- Softens the contact when a 12.5 kg robot carriage finds its end stop at 50 mm/s. Faster stops are made by the drive.
- Two pads meet the stop together, and the drive can push with up to 390 N.
- Seat: a pocket 2 mm deep in an aluminium housing's end, 9 mm wide and 23 high. One long side is open; the two closed corners have 6 mm radius.
- At the end of normal travel the housing's end is 10 mm from the stop's flat face. The pad must not touch there.
- Needed per year: 2,400.

The energy is tiny, 12.5 × 0.05² / 2 = 0.016 J, so the steady push decides. Shared by two pads of about 188 mm², 390 N is 1 MPa, which NBR takes.

The pad is cut from 3 mm sheet with a steel-rule die, a cheap tool for a flat shape. In its 2 mm pocket it stands 1 mm proud and leaves 9 mm free at the end of travel. The outline follows the pocket with 0.1 mm of play, for bonding, and is cut off square at the open side so that it ends flush with the housing.

At 1 m/s the carriage would bring 6.25 J, far more than 1 mm of rubber can absorb. The pad relies on the drive for that.

The model, in FreeCAD:

```python
"""Buffer pad."""

import FreeCAD as App
import Part
from FreeCAD import Vector

RAIL_X = 100
END_W = 252
CARRIAGE_W = END_W
HOUSING_OUT = CARRIAGE_W / 2 - RAIL_X
BUFFER_W = 9
BUFFER_H = 23
BUFFER_R = 6
BUFFER_T = 3

play = 0.1
width = BUFFER_W - play
height = BUFFER_H - 2 * play
inner_x = HOUSING_OUT - width

pad = Part.makeBox(width, height, BUFFER_T, Vector(inner_x, -height / 2, 0))

# the two upright edges on the inner side
corners = [
    e for e in pad.Edges
    if abs(e.CenterOfMass.x - inner_x) < 0.01 and abs(e.CenterOfMass.z - BUFFER_T / 2) < 0.01
]
pad = pad.makeFillet(BUFFER_R - play, corners)

result = pad
Part.show(result)
```
